The rounded nose of a small camera drone has an opening from z 32.3 to 40.4 that runs back to y -52.4 (z from the ground, y aft, with the front rotors' axes at y -61.8); this piece closes it flush and carries two headlamps. Each lamp is a 3 mm LED behind a 6.8 mm ring with a 4.8 mm spigot, on an axis at x ±16.2, z 36.7, the ring's front at y -65.2. The frame above has a slot 12.4 mm wide from y -62.4 to -61.1, the shell below has a rim with ribs behind it at x ±10.9, front faces at y -60.5, and the frame and shell close on the piece from above and below. It sees only knocks on landing and in the post, and 100,000 are needed a year.

Because frame and shell close over it, the fascia needs no screws. A 12 mm tongue on top enters the frame's slot with 0.05 mm in front and behind, and two 2.4 mm tongues below drop behind the shell's rim, 0.1 mm ahead of the ribs.

It is moulded in ABS, 1.0 mm thick, and drawn forward, since both lamp seats lie in that direction. Its upper and lower edges lean 0.6° for the draw and leave 0.05 mm to each neighbour at the back, and just under 0.2 mm at the nose. Being a separate piece, it can be painted apart from the body.

Each lamp seat is a boss that stands out from the rounded corner, and the ring lies against its flat end. Its bore is stepped: 4.95 mm for the glued spigot, then 3.1 mm for the LED, which is pushed in from behind until its flange stops 6.4 mm behind the ring's front. A shallow recess 18.6 mm wide marks the lower edge between the lamps; there the edge stands 0.5 mm above the shell, and the slit lets in air.

The part in FreeCAD (millimetres):

```python
"""Fascia."""

import math
import FreeCAD as App
import Part
from FreeCAD import Vector

TRIM_WALL = 1.0
DRAFT = 0.75
SIDES = (1, -1)
FAR = 150
NOSE_BOW = 60
FOOT_PLAN = (19, -64.3, (18.5, -62.7, 9), (27.7, -19, 12), (17.7, 0, 5), (15.8, 49.9, 5))
DOME_PLANS = [
    (39.0, -64.0, (18.2, -62.4, 9), (27.4, -19.0, 12), (17.4, 0.0, 5), (15.5, 49.6, 5)),
    (42.5, -63.7, (17.9, -62.1, 9), (27.2, -19.0, 12), (17.3, 0.0, 5), (15.4, 49.5, 5)),
    (46.0, -62.2, (17.2, -60.7, 8.7), (26.7, -19.1, 12), (17.1, 0.0, 5), (15.2, 49.1, 5)),
    (49.5, -58.9, (15.8, -57.6, 7.8), (25.6, -19.3, 12), (16.7, 0.1, 5), (14.7, 48.0, 5)),
    (52.5, -53.7, (13.6, -52.6, 6.5), (23.6, -19.6, 12), (15.9, 0.3, 5), (13.5, 45.9, 4.7)),
    (54.3, -49.2, (11.8, -48.3, 5.6), (21.5, -19.9, 12), (14.7, 0.6, 5), (12.0, 43.7, 4.4)),
    (55.7, -44.8, (10.2, -44.1, 5), (19.2, -20.2, 12), (13.2, 0.9, 5), (10.3, 41.5, 4)),
]
SPLIT_Z = 32.3
FASCIA_TOP, FASCIA_END = 40.4, -52.4
LAMP_X, LAMP_Z, LAMP_D, LAMP_FRONT, BEZEL_LENGTH = 16.2, 36.7, 6.8, -65.2, 2.2
BEZEL_SPIGOT = 4.95
LED_HOLE = 3.1
LED_SEAT = 6.4
INLET_HALF, INLET_TOP = 9.3, 34.9
TONGUE_Y = (-62.9, -61.7)


def tan(angle):
    return math.tan(math.radians(angle))


def outline(corners, z):
    """A wire at height z through corners (x, y, radius)."""
    turns = []
    for before, corner, after in zip([corners[-1], *corners], corners, [*corners[1:], corners[0]]):
        at = Vector(corner[0], corner[1], z)
        back = (Vector(before[0], before[1], z) - at).normalize()
        on = (Vector(after[0], after[1], z) - at).normalize()
        half, r = math.acos(back.dot(on)) / 2, corner[2]
        middle = (back + on).normalize()
        turns.append([at + back * (r / math.tan(half)), at + middle * (r / math.sin(half) - r), at + on * (r / math.tan(half))])
    edges = []
    for turn, following in zip(turns, [*turns[1:], turns[0]]):
        edges.append(Part.Arc(*turn).toShape())
        if (following[0] - turn[-1]).Length > 1e-6:
            edges.append(Part.LineSegment(turn[-1], following[0]).toShape())
    return Part.Wire(edges)


def disc(s, d, z0, z1, draft=0.0):
    """A disc extruded from z0 to z1, narrowing by the draft as it goes.

    z runs back along a lamp's axis from its front.
    """
    base = Vector(s * LAMP_X, LAMP_FRONT + z0, LAMP_Z)
    direction = Vector(0, 1 if z1 > z0 else -1, 0)
    length = abs(z1 - z0)
    if draft:
        return Part.makeCone(d / 2, d / 2 - length * tan(draft), length, base, direction)
    return Part.makeCylinder(d / 2, length, base, direction)


def box(x0, x1, y0, y1, z0, z1):
    return Part.makeBox(x1 - x0, y1 - y0, z1 - z0, Vector(x0, y0, z0))


def both_sides(half):
    """A plan from its half at +x."""
    return [*half, *[(-x, y, r) for x, y, r in half[::-1] if x]]


def inset(corners, by):
    """The same corners with each edge moved inward; by is one size, or one for each edge."""
    by, out = by if isinstance(by, list) else [by] * len(corners), []
    normals = [Vector(a[1] - b[1], b[0] - a[0], 0).normalize() for a, b in zip(corners, [*corners[1:], corners[0]])]
    for k, corner in enumerate(corners):
        m, n, d, e = normals[k - 1], normals[k], by[k - 1], by[k]
        turn = m.x * n.y - m.y * n.x
        radius = max(corner[2] - math.copysign(1, turn) * min(d, e), 0.2)
        out.append((corner[0] + (d * n.y - e * m.y) / turn, corner[1] + (e * m.x - d * n.x) / turn, radius))
    return out


def stack(plans, ruled=True):
    """Lofts through plans (z, corners)."""
    return Part.makeLoft([outline(corners, z) for z, corners in plans], True, ruled, False, 8)


def hollowed(plans, wall):
    """Plans moved inward so that a sloping wall keeps its thickness."""
    out = []
    for k, (z, corners) in enumerate(plans):
        (z0, low), (z1, high) = plans[max(k - 1, 0)], plans[min(k + 1, len(plans) - 1)]
        by = []
        for i, (a, b) in enumerate(zip(corners, [*corners[1:], corners[0]])):
            j, normal = (i + 1) % len(corners), Vector(a[1] - b[1], b[0] - a[0], 0).normalize()
            lean = sum(normal.x * (high[n][0] - low[n][0]) + normal.y * (high[n][1] - low[n][1]) for n in (i, j)) / 2 / (z1 - z0)
            by.append(wall * math.hypot(1, lean))
        out.append((z, inset(corners, by) if wall else corners))
    return out


def body_plan(row):
    return row[0], both_sides([(0, row[1], NOSE_BOW), *row[2:]])


def upper_skin(wall=0.0):
    plans = hollowed([body_plan(row) for row in DOME_PLANS], wall)
    dome = stack(plans, ruled=False)
    return dome.fuse(stack([(FOOT_PLAN[0], inset(body_plan(FOOT_PLAN)[1], wall)), plans[0]]))


def inlet_ramp(by):
    """All behind the air inlet's sloping floor, or that much further back."""
    plan = body_plan(DOME_PLANS[0])[1]
    return stack([(SPLIT_Z - 0.3, inset(plan, 1.2 + by)), (INLET_TOP + by, inset(plan, 0.1 + 0.7 * by))])


low, top, lean = SPLIT_Z + 0.05, FASCIA_TOP - 0.05, 13 * tan(0.6)
fascia = upper_skin()
for s in SIDES:
    fascia = fascia.fuse(disc(s, LAMP_D + 0.25, 13, BEZEL_LENGTH, 0.6))
fascia = fascia.cut(upper_skin(TRIM_WALL))

# the wall behind the inlet
wall = box(-INLET_HALF - TRIM_WALL, INLET_HALF + TRIM_WALL, -66, -58, SPLIT_Z, INLET_TOP + TRIM_WALL)
wall = wall.common(upper_skin(TRIM_WALL / 2)).cut(inlet_ramp(1.1))
fascia = fascia.fuse(wall)

inlet = box(-INLET_HALF, INLET_HALF, -66, -58, SPLIT_Z, INLET_TOP).cut(inlet_ramp(0))
inlet = inlet.fuse(box(-INLET_HALF, INLET_HALF, -66, -58, SPLIT_Z, SPLIT_Z + 0.5))
fascia = fascia.cut(inlet)

side_view = [(FASCIA_END - 0.05, low), (FASCIA_END - 0.05, top), (FASCIA_END - 13, top - lean), (FASCIA_END - 13, low + lean)]
side_wire = Part.makePolygon([Vector(-FAR, y, z) for y, z in [*side_view, side_view[0]]])
fascia = fascia.common(Part.Face(side_wire).extrude(Vector(2 * FAR, 0, 0)))

for s in SIDES:  # LED seats
    fascia = fascia.fuse(disc(s, LAMP_D - 0.3, BEZEL_LENGTH + 0.2, LED_SEAT, DRAFT))
    fascia = fascia.cut(disc(s, LAMP_D + 0.1, BEZEL_LENGTH, 0))
    fascia = fascia.cut(disc(s, BEZEL_SPIGOT, 0, BEZEL_LENGTH + 1.8))
    fascia = fascia.cut(disc(s, LED_HOLE, 0, LED_SEAT))
    fascia = fascia.cut(disc(s, 4.1, 14, LED_SEAT, 0.5))
    x0, x1 = sorted((s * 9.7, s * 12.1))
    fascia = fascia.fuse(box(x0, x1, TONGUE_Y[0] + 1.1, TONGUE_Y[1] + 1.1, SPLIT_Z - 1.8, SPLIT_Z + 1.5))  # tongues
    fascia = fascia.fuse(box(x0, x1, TONGUE_Y[0] + 0.2, TONGUE_Y[1] + 1.1, SPLIT_Z + 0.2, SPLIT_Z + 1.5))
fascia = fascia.fuse(box(-6, 6, TONGUE_Y[0] + 0.55, TONGUE_Y[1] + 0.55, FASCIA_TOP - 1.5, 42.6))
fascia = fascia.fuse(box(-6, 6, TONGUE_Y[0] - 0.3, TONGUE_Y[1] + 0.55, FASCIA_TOP - 1.5, FASCIA_TOP - 0.2))

result = fascia.removeSplitter()
Part.show(result)
```
